The motor of a robot's base joint stands beside the axis. Its pinion must drive the hollow input sleeve of a reducer, and this gear is the link.

- Pinion: 30 teeth, module 1.5, 20°, 22 wide, on an axis 96 mm away. It gives 7.2 N m rated and 21.5 at peak, both ways, at up to 2,400 rpm.
- Sleeve: its flange face is z = 0, 100 across, with six M5 threads on an 86 circle. A pilot of 62 stands 4 up from it; the bore is 54.
- Pinion teeth lie from z = -1 to 21.
- A ball bearing, 65 x 85 x 10, steadies the free end. Its inner ring sits at z = 24 to 34.
- A fixed tube of 50 passes through the middle.
- The chamber round it is 170 across and greased.

Little backlash, as a camera hangs on the arm. Forty a year.

The centre distance fixes the teeth: 2 x 96 / 1.5 - 30 = 98. The tip diameter is then 150, which leaves 10 mm to the chamber's wall.

At peak the tooth force is 21.5 N m / 22.5 mm = 956 N. On a face 20 wide, just inside the pinion's 22, that is light. Wear is what would open the backlash, so the gear is of 16MnCr5, hobbed and case-hardened, with teeth thinned by only 0.1 mm. Hardening moves the metal a little, so the 62 mm register and the bearing seat are ground last.

The register is 5 deep for a pilot of 4, so that the flange faces meet. Six M5 carry 70 N m on a radius of 43, or 272 N each. Their heads sit in counterbores 6 deep, below the upper face.

Above the teeth a 71 mm collar rises to z = 24 as the bearing's shoulder, then a 65 mm journal to z = 34. The bore of 54 matches the sleeve and clears the fixed tube by 2.

The model, in build123d:

```python
"""Centre gear."""

import math
from dataclasses import dataclass
from types import SimpleNamespace as Sizes
from build123d import *

LEAD = 0.5  # lead-in chamfer
PRESS = 0.02  # interference of a pressed ring or key
POINT = 140  # drill point angle
PITCH = {3: 0.5, 4: 0.7, 5: 0.8, 6: 1, 8: 1.25, 10: 1.5, 12: 1.75, 16: 2, 20: 2.5, 25: 1.5}
TAP_DRILL = {3: 2.5, 4: 3.3, 5: 4.2, 6: 5, 8: 6.8, 10: 8.5, 12: 10.2, 16: 14, 25: 23.5}
CLEAR = {3: 3.4, 4: 4.5, 5: 5.5, 6: 6.6, 8: 9, 10: 11, 12: 13.5, 16: 17.5, 20: 22}
TURRET_GEAR = Sizes(flange=250, flange_t=20, body=199, front=52, spigot=199, spigot_l=10, out=170, out_z=62, bolts=(16, 230, 10), out_bolts=(9, 142, 12), thread=20, hollow=54, ratio=36.75)
BEARING_6813 = Sizes(bore=65, d=85, width=10)
GEARS = Sizes(module=1.5, wheel=98, pinion=30, backlash=0.1, z=37, width=20, angle=50, bolts=(6, 86, 5), pilot=62)
CHAMBER = Sizes(d=170, roof=61, dome=74, pad=92, sill=90, bevel=1, pinion=60, pinion_floor=20, ports=(72, (-30, -75)))
FACING = {"+Z": ((1, 0, 0), (0, 0, 1)), "-Z": ((1, 0, 0), (0, 0, -1)), "+X": ((0, 1, 0), (1, 0, 0)), "-X": ((0, -1, 0), (-1, 0, 0)), "+Y": ((-1, 0, 0), (0, 1, 0)), "-Y": ((1, 0, 0), (0, -1, 0))}
MIDDLE = [(0, 0)]


def facing(way, x=0, y=0, z=0):
    """A face that looks that way; on upright faces the second coordinate is the height."""
    return Plane((x, y, z), *FACING[way])


def polar(r, angle):
    return r * math.cos(math.radians(angle)), r * math.sin(math.radians(angle))


def ring(count, circle, start=None):
    return [polar(circle / 2, (180 / count if start is None else start) + 360 * k / count) for k in range(count)]


@dataclass
class Cut:
    """One row of a piece's table of machined features: at each spot on a face, so large and so deep."""

    kind: str
    on: Plane
    spots: list
    size: object
    depth: float
    through: bool = False
    cored: float = 0  # diameter that is open already
    lead: float = 0


def drilled(on, spots, d, depth, through=True):
    return Cut("drill", on, spots, d, depth, through)


def bored(on, d, depth, spots=MIDDLE, cored=0, through=False):
    return Cut("bore", on, spots, d, depth, through, cored)


def chamfered(points):
    """An outline of (r, z); a third number chamfers that corner."""
    out = []
    for before, here, after in zip([points[-1], *points], points, [*points[1:], points[0]]):
        for other in (before, after) if len(here) > 2 else (None,):
            k = here[2] / math.dist(here[:2], other[:2]) if other else 0
            out.append((here[0] + (other[0] - here[0]) * k, here[1] + (other[1] - here[1]) * k) if other else here)
    return out


def profile(points, plane=Plane.XZ):
    return plane * Face(Wire.make_polygon([(*p, 0) for p in points]))


def round_body(points, at=Plane.XY):
    return at * Solid.revolve(profile(chamfered(points)), 360, Axis.Z)


def block(x0, x1, y0, y1, z0, z1):
    return Solid.make_box(x1 - x0, y1 - y0, z1 - z0, Plane((x0, y0, z0)))


def oblong(length, width, r, plane=Plane.XY):
    with BuildSketch(mode=Mode.PRIVATE) as sketch:
        SlotOverall(length, width) if 2 * r >= width else RectangleRounded(length, width, r)
    return plane * sketch.face()


def cutter(cut):
    """What one spot of that feature takes away."""
    slope = math.tan(math.radians(90 - POINT / 2))
    if cut.kind == "face":
        return block(-cut.size[0] / 2, cut.size[0] / 2, -cut.size[1] / 2, cut.size[1] / 2, -cut.depth, 0)
    if cut.kind == "pocket":
        return Solid.extrude(oblong(*cut.size), (0, 0, -cut.depth))
    if cut.kind == "groove":
        inner, outer = (cut.size[0] - cut.size[1]) / 2, (cut.size[0] + cut.size[1]) / 2
        return round_body([(inner, 0), (outer, 0), (outer, -cut.depth), (inner, -cut.depth)])
    if cut.kind == "sink":
        return round_body([(0, 5), (cut.depth + 2, 5), (cut.depth + 2, 2), (0, -cut.depth)])
    r = cut.size / 2
    wall = [(r + cut.lead, 0), (r, -cut.lead)] if cut.lead else [(r, 0)]
    if cut.through or cut.kind == "bore":
        floor = [(r, -cut.depth), (0, -cut.depth)]
    elif cut.kind == "drill":
        floor = [(r, -cut.depth), (0, -cut.depth - r * slope)]
    else:
        core, end = pilot_hole(cut)
        floor = [(r, -cut.depth), (core / 2, -cut.depth), (core / 2, -end), (0, -end - core / 2 * slope)]
    return round_body([(0, 0), *wall, *floor])


def pilot_hole(cut):
    """Diameter and depth of the drill that goes before a tap or reamer."""
    return (TAP_DRILL[cut.size], cut.depth + 3 * PITCH[cut.size]) if cut.kind == "tap" else (math.floor(cut.size) - 0.2, cut.depth + 1.5)


def places(cut, above=0):
    return [cut.on.location * Pos(u, v, above) for u, v in cut.spots]


def machine(table):
    """Cuts a table of features into the piece that is being built."""
    for cut in table.values():
        tool = cutter(cut)
        add([place * tool for place in places(cut)], mode=Mode.SUBTRACT)


def involute_teeth(teeth):
    """Spur teeth of 20 degrees, one centred on +x."""
    pitch_r = GEARS.module * teeth / 2
    base_r, root_r, tip_r = pitch_r * math.cos(math.radians(20)), pitch_r - 1.25 * GEARS.module, pitch_r + GEARS.module
    involute = lambda r: math.degrees(math.tan(a := math.acos(min(base_r / r, 1))) - a)
    half = lambda r: 90 / teeth - math.degrees(GEARS.backlash / 2 / pitch_r) + involute(pitch_r) - involute(r)
    at = lambda r, angle: Vector(*polar(r, angle))
    radii, edges = (root_r, pitch_r, tip_r), []
    for k in range(teeth):
        a, step = 360 * k / teeth, 360 / teeth
        edges += [
            Edge.make_three_point_arc(*[at(r, a - half(r)) for r in radii]),
            Edge.make_three_point_arc(at(tip_r, a - half(tip_r)), at(tip_r, a), at(tip_r, a + half(tip_r))),
            Edge.make_three_point_arc(*[at(r, a + half(r)) for r in radii[::-1]]),
            Edge.make_three_point_arc(at(root_r, a + half(root_r)), at(root_r, a + step / 2), at(root_r, a + step - half(root_r))),
        ]
    return Face(Wire(edges))


def tip_radius(teeth):
    return GEARS.module * (teeth + 2) / 2


JOURNAL_65 = (BEARING_6813.bore + PRESS) / 2
GEAR_SHOULDER = CHAMBER.roof - GEARS.z  # above the centre gear's underside
GEAR_TOP, GEAR_REGISTER, GEAR_COUNTERBORE = GEAR_SHOULDER + BEARING_6813.width, 5, 6
CENTRE_GEAR = [
    (GEARS.pilot / 2, 0, LEAD), (tip_radius(GEARS.wheel), 0), (tip_radius(GEARS.wheel), GEARS.width), (BEARING_6813.bore / 2 + 3, GEARS.width), (BEARING_6813.bore / 2 + 3, GEAR_SHOULDER),
    (JOURNAL_65, GEAR_SHOULDER), (JOURNAL_65, GEAR_TOP, LEAD), (TURRET_GEAR.hollow / 2, GEAR_TOP), (TURRET_GEAR.hollow / 2, GEAR_REGISTER), (GEARS.pilot / 2, GEAR_REGISTER),
]
CENTRE_GEAR_CUTS = {
    "screws": drilled(facing("+Z", z=GEARS.width), ring(*GEARS.bolts[:2]), CLEAR[5], GEARS.width),
    "counterbores": bored(facing("+Z", z=GEARS.width), 10, GEAR_COUNTERBORE, ring(*GEARS.bolts[:2])),
}

with BuildPart() as gear:
    extrude(involute_teeth(GEARS.wheel), GEARS.width)
    revolve(profile(chamfered([(p[0] - 10, p[1]) if p[0] == tip_radius(GEARS.wheel) else p for p in CENTRE_GEAR])), Axis.Z)
    revolve(profile([(0, 0), (GEARS.pilot / 2 + LEAD, 0), (GEARS.pilot / 2, LEAD), (GEARS.pilot / 2, GEAR_REGISTER), (TURRET_GEAR.hollow / 2, GEAR_REGISTER), (TURRET_GEAR.hollow / 2, GEAR_TOP), (0, GEAR_TOP)]), Axis.Z, mode=Mode.SUBTRACT)
    machine(CENTRE_GEAR_CUTS)

result = gear.part
```
